- Carries gripper, rotator and drive along a palletizing robot's boom.
- Datum: rotator axis; x toward the column, y sideways.
- Guide blocks below at x -47 and 148, y ±122: 77 mm long, M5 threads 36 x 32 mm apart.
- Gearbox on top at x 133, shaft down: 60 mm pilot 3 mm high, M6 on a 70 mm circle, 44 mm pinion hub.
- Two hangers below, M6 threads at x -34, 0, 34 and y ±54, carrying 400 N.
- Rotator motor below at x -67.5: its 48 mm cap ends 10 mm under the plate, and the motor must rise 30 mm to come off. Its leads come up at x -18.
- On top: cable mast, M5 at x 27 and 55, y 6; distributor box, M4 at x -5 and 107, y 124.
- M12x1 sensors at x -2 and 78, y 90.
- Stop buffers meet both ends at y ±60.
- Boom inside: 292 mm wide. 20 a year.

Every gram here rides at the end of a long boom, so the plate is 6061-T6: 2.8 kg as a full rectangle, where steel would weigh about 8 kg. At 12 mm it is hardly stressed by the load. Half of 400 N over the 68 mm from hanger to rail makes 14 N m, under 10 MPa.

The plate is 305 x 288 mm. That covers both pairs of blocks and leaves 2 mm to each side of the boom. The block screws are counterbored.

The gearbox is centred in a 60 mm recess, 3.5 mm deep, and a 48 mm hole below it lets the pinion's hub through. Recess and block holes are cut in one set-up, which brings the pinion close to its right distance from the rack. The M5 block screws have 0.25 mm of play all round in their 5.5 mm holes, enough to change the backlash by 0.18 mm either way, so the plate is shifted to set the backlash before they are tightened.

A slot 52 mm wide runs in from the outer end to x 8. The rotator's leads rise through it, and the motor's 48 mm cap can move up into it when the motor is taken off. The buffers still meet solid edge on both sides of the slot. The plate is cut by laser, machined and anodised.

CAD program (CadQuery, mm):

```python
"""Trolley plate. Its origin lies on the rotator's axis."""

from math import cos, radians, sin
import cadquery as cq

CLEAR = {5: 5.5, 6: 6.6}
COUNTERBORE = {5: 10}
LEAD_IN = 0.5


def ring(d, count, start=0):
    """Spots on a bolt circle."""
    return [(d / 2 * cos(a), d / 2 * sin(a)) for a in (radians(start + 360 * k / count) for k in range(count))]


def grid(xs, ys):
    return [(x, y) for x in xs for y in ys]


def pair(half, middle=0):
    return (middle - half, middle + half)


def shifted(spots, dx, dy=0):
    return [(x + dx, y + dy) for x, y in spots]


reach_gearbox_pilot, reach_gearbox_circle = 60, 70
pilot_h = 3
box_spots = grid(pair(56), [0])
reach_block_spots, reach_block_screw = grid(pair(18), pair(16)), 5
reach_rail_y = 122
trolley_x0, trolley_x1, trolley_w, trolley_t = -495, -190, 288, 12
reach_block_xs, reach_motor_x, wrist_x = (-250, -445), -265, -398
hub_way = 48
flag_y, reach_switch_xs = 90, (-320, -400)
trolley_block_spots = [spot for x, y in grid(reach_block_xs, pair(reach_rail_y)) for spot in shifted(reach_block_spots, x, y)]
notch_x, notch_w, trolley_box = -416, 52, (-347, 124)
mast_x, mast_spots = -357, grid(pair(14), [6])
hanger_y = 54
hanger_xs = (-34, 0, 34)


def own(spots):
    return shifted(spots, -wrist_x)


plate = (
    cq.Workplane("XY", origin=(trolley_x0 - wrist_x, 0, 0))
    .box(trolley_x1 - trolley_x0, trolley_w, trolley_t, centered=(False, True, False))
    .edges("|Z")
    .fillet(8)
    .faces(">Z")
    .workplane(origin=(0, 0, 0))
    # for the leads, and to lift the rotator's motor off
    .pushPoints(own([(trolley_x0, 0)]))
    .slot2D(2 * (notch_x - trolley_x0) + notch_w, notch_w)
    .cutThruAll()
    .pushPoints(own(trolley_block_spots))
    .cboreHole(CLEAR[reach_block_screw], COUNTERBORE[reach_block_screw], reach_block_screw + 0.5)
    .pushPoints(own([(reach_motor_x, 0)]))
    .cboreHole(hub_way, reach_gearbox_pilot, pilot_h + LEAD_IN)
    .pushPoints(own(shifted(ring(reach_gearbox_circle, 4, 45), reach_motor_x)))
    .hole(CLEAR[6])
    .pushPoints(grid(hanger_xs, pair(hanger_y)))
    .hole(CLEAR[6])
    .pushPoints(own(grid(reach_switch_xs, [flag_y])))
    .hole(12)  # M12 x 1
    .pushPoints(own(shifted(mast_spots, mast_x)))
    .hole(5)
    .pushPoints(own(shifted(box_spots, *trolley_box)))
    .hole(4)
)

result = plate
```
